We need the anticlockwise propeller of a toy quadcopter: 0.25 N of lift at 17,500 rpm for about 1.5 mN m, with peaks of 2.2. It sits on a 2.2 mm collar, the datum. The shaft rises 3.9 mm above that, 1.2 mm across, with a flat 0.45 mm from its axis and a 0.2 mm chamfer at the end. Around the collar is a recess 4.5 mm across and 0.7 deep. The next rotor, of the same size, turns 70.7 mm away. A guard band, its top 4.4 mm above the datum, comes no nearer the axis than 37.6 mm. Children change the propeller by hand, so it should hold with about 20 N. Fingers may touch it. Each craft has two, which makes 400,000 a year. Its other two rotors take the mirror image of this propeller, on the same shafts.

At 63 mm across, the propeller leaves 7.7 mm to its neighbour. It is nylon 6, tough enough for strikes, and injection moulded. Spinning stresses the blade's root by only about 2 MPa (half of density x speed squared x radius squared), so knocks decide the material.

Two blades are broadest 8.4 mm from the axis, pitched 19 degrees there and about 12 at the tip, and thin from 0.9 to 0.7 mm. Their edges are 0.45 mm blunt for the sake of fingers, and the leading corner is rounded at 3.2 mm. All of the blade passes above the guard band.

Without a mark, nothing would tell this propeller from its mirror image, which fits the same shaft and would push that corner of the craft down. So each blade has a letter B on top near its root, 3 mm high and raised 0.2 mm. A mirrored B is easily taken for a B, so the mirror image's designer is asked for an A of the same size in its place. The instructions must show that B goes on the front right and rear left corners.

The hub's D-shaped bore drives on the shaft's flat. Two short ribs on a 1.12 mm circle crush on the 1.2 mm shaft and give the hand-tight hold. A dimple in the hub's top shortens its solid core from 5.5 mm to 3.0. That is still twice the 1.4 mm wall round the bore, so a small void may form on the axis, where twisting stresses the hub least. The gate goes under the hub, where the recess leaves room for its stub.

CAD program (FreeCAD, mm):

```python
"""Propeller B."""

import math
import FreeCAD as App
import Part
from FreeCAD import Vector

DRAFT = 1
CRUSH_W, CRUSH_PLAY, CRUSH_RAMP = 0.3, 0.04, 0.4  # a rib's width, the bore's play beside it, and the slope that leads onto it
GEAR_Z, GEAR_FACE = 24.1, 1.4  # GEAR_Z: the shaft's shoulder
GEAR_COLLAR_H = 0.3
GEAR_L = GEAR_FACE + 2 * GEAR_COLLAR_H
TIP_D, TIP_FLAT, TIP_CHAMFER, SHAFT_TOP_Z = 1.2, 0.45, 0.2, 30  # the propeller's D-shaped seat; TIP_FLAT: from the axis
BLADE_ROOT = [(0, (2.9, 33.9), (-2.9, 33.9), 1.1), (3.4, (2.9, 34.2), (-3.2, 32.9), 1.0), (8.4, (2.9, 34.4), (-6.6, 31.1), 0.9)]
BLADE = [BLADE_ROOT[-1], (18, (2.9, 34.3), (-5.1, 31.9), 0.8), (26, (2.9, 34.2), (-3.9, 32.5), 0.7), (32, (2.9, 34.1), (-3.0, 32.9), 0.7)]
PROP_D, TIP_ROUND, BLADE_EDGE, CAMBER = 63, 3.2, 0.45, 0.05
HUB_D, HUB_CAP_D, HUB_TOP_Z, HUB_DIMPLE_D, HUB_DIMPLE_DEPTH = 4.1, 4.7, 36, 2.6, 2.5
HUB_Z = GEAR_Z + GEAR_L  # it seats on the collar, the top of the rotor's gear, so that a thumb's push doesn't press on the shaft's end
HUB_GRIP, HUB_LAND, HUB_END_ROOM = 0.08, 1.2, 0.5
# A raised B on each blade tells the propeller from its mirror image. LETTER: its outline about LETTER_AT
LETTER_AT, LETTER_RISE, LETTER_FROM_Z, LETTER_TO_Z = (10.2, -1.8), 0.2, 32, 35
LETTER = [(-1, -1.5), (0.6, -1.5), (1, -1.1), (1, -0.35), (0.75, 0), (1, 0.35), (1, 1.1), (0.6, 1.5), (-1, 1.5)]


def tan(degrees):
    return math.tan(math.radians(degrees))


def cone(x, y, z, d, to_z, draft=DRAFT):
    """A round of diameter d at z that widens by its draft toward to_z."""
    way = Vector(0, 0, to_z - z)
    if not draft:
        return Part.makeCylinder(d / 2, way.Length, Vector(x, y, z), way)
    return Part.makeCone(d / 2, d / 2 + way.Length * tan(draft), way.Length, Vector(x, y, z), way)


def block(x0, x1, y0, y1, z, to_z, draft=DRAFT):
    """A rectangle at z that widens by its draft toward to_z."""
    frames = []
    for level, more in ((z, 0), (to_z, abs(to_z - z) * tan(draft))):
        corners = [(x0 - more, y0 - more), (x1 + more, y0 - more), (x1 + more, y1 + more), (x0 - more, y1 + more)]
        frames.append(Part.makePolygon([Vector(u, v, level) for u, v in corners + corners[:1]]))
    return Part.makeLoft(frames, True, True)


def lead_in(x, y, z, d, way, size=0.2):
    """The chamfer at the mouth of a hole that runs up (1) or down (-1) from z."""
    return Part.makeCone(d / 2 + size, d / 2 - size, 2 * size, Vector(x, y, z), Vector(0, 0, way))


def crush_bore(d, grip, mouth, land, floor, width=CRUSH_W):
    """A bore that clears a pin of diameter d, but for three ribs, one of them on +x, that grip it from land to floor."""
    slope = math.degrees(math.atan2((grip + CRUSH_PLAY) / 2, CRUSH_RAMP))
    crests = [cone(0, 0, land, d - grip, floor, 0), cone(0, 0, land, d - grip, mouth, slope)]
    ribs = []
    for angle in (0, 120, 240):
        rib = block(d / 4, d, -width / 2, width / 2, floor, mouth, 0)
        ribs.append(rib.rotated(Vector(0, 0, 0), Vector(0, 0, 1), angle).cut(crests))
    return cone(0, 0, mouth, d + CRUSH_PLAY, floor, 0).cut(ribs)


def blade_middle(lead, trail):
    """The crest of the camber line, which flattens toward the hub."""
    return (lead + trail) * 0.5 + Vector(0, 0, CAMBER * (lead.y - trail.y) * min(lead.x / BLADE_ROOT[-1][0], 1))


def blade_section(span, lead, trail, thick):
    """A thin cambered section with blunt edges."""
    lead, trail = Vector(span, *lead), Vector(span, *trail)
    edges = []
    for side in (1, -1):
        land, crest = Vector(0, 0, side * BLADE_EDGE / 2), blade_middle(lead, trail) + Vector(0, 0, side * thick / 2)
        first, last = (lead + land, trail + land)[::side]
        curve = Part.BezierCurve()
        curve.setPoles([first, crest * 2 - (first + last) * 0.5, last])
        edges += [curve.toShape(), Part.LineSegment(last, last - land * 2).toShape()]
    return Part.Wire(edges)


def letter_b():
    """The letter as a pillar right through the blade; its strokes narrow upward, so that it leaves the mould."""
    x, y = LETTER_AT
    outlines = []
    for z, size in ((LETTER_FROM_Z, 1), (LETTER_TO_Z, 0.95)):
        outlines.append(Part.makePolygon([Vector(x + size * u, y + size * v, z) for u, v in LETTER + LETTER[:1]]))
    eyes = [block(x - 0.5, x + 0.5, y + v, y + v + 0.75, LETTER_FROM_Z, LETTER_TO_Z) for v in (-1, 0.25)]
    return Part.makeLoft(outlines, True, True).cut(eyes)


def make_propeller_b():
    """Turns anticlockwise from above. The brief's datum, the collar's top, is at z = HUB_Z, 26.1."""
    root = Part.makeLoft([blade_section(*row) for row in BLADE_ROOT], True, True)
    outer = Part.makeLoft([blade_section(*row) for row in BLADE], True, False, False, 8)
    length, front = PROP_D / 2 - 0.15, BLADE[0][1][0] + 0.05
    plan = Part.makeBox(length, 12, HUB_TOP_Z - HUB_Z, Vector(0, front - 12, HUB_Z))
    corner = [e for e in plan.Edges if e.CenterOfMass.x > length - 0.01 and e.CenterOfMass.y > front - 0.01]
    plan = plan.makeFillet(TIP_ROUND, corner)
    blade = root.fuse(outer).common(plan)

    # The letter's top follows the blade's, LETTER_RISE above it
    letter = letter_b().common(blade.translated(Vector(0, 0, LETTER_RISE)))
    marked_blade = blade.fuse(letter)

    propeller = marked_blade.fuse(marked_blade.rotated(Vector(0, 0, 0), Vector(0, 0, 1), 180))
    deck = BLADE_ROOT[0][1][1]
    barrel = cone(0, 0, HUB_Z, HUB_D - 0.1, deck, 0.6)
    cap = cone(0, 0, HUB_TOP_Z, HUB_CAP_D - 0.3, deck, 4)
    cap = cap.makeFillet(0.6, [e for e in cap.Edges if e.CenterOfMass.z > HUB_TOP_Z - 0.01])
    propeller = propeller.fuse([barrel, cap]).removeSplitter()
    propeller = propeller.cut(cone(0, 0, HUB_TOP_Z - HUB_DIMPLE_DEPTH, HUB_DIMPLE_D - 0.2, HUB_TOP_Z, 2))
    bore = crush_bore(TIP_D, HUB_GRIP, HUB_Z, SHAFT_TOP_Z - TIP_CHAMFER - HUB_LAND, SHAFT_TOP_Z + HUB_END_ROOM)
    bore = bore.common(block(-TIP_D, TIP_FLAT, -TIP_D, TIP_D, HUB_Z, HUB_TOP_Z, 0))
    return propeller.cut([bore, lead_in(0, 0, HUB_Z, TIP_D, 1)])


result = make_propeller_b()
Part.show(result)
```
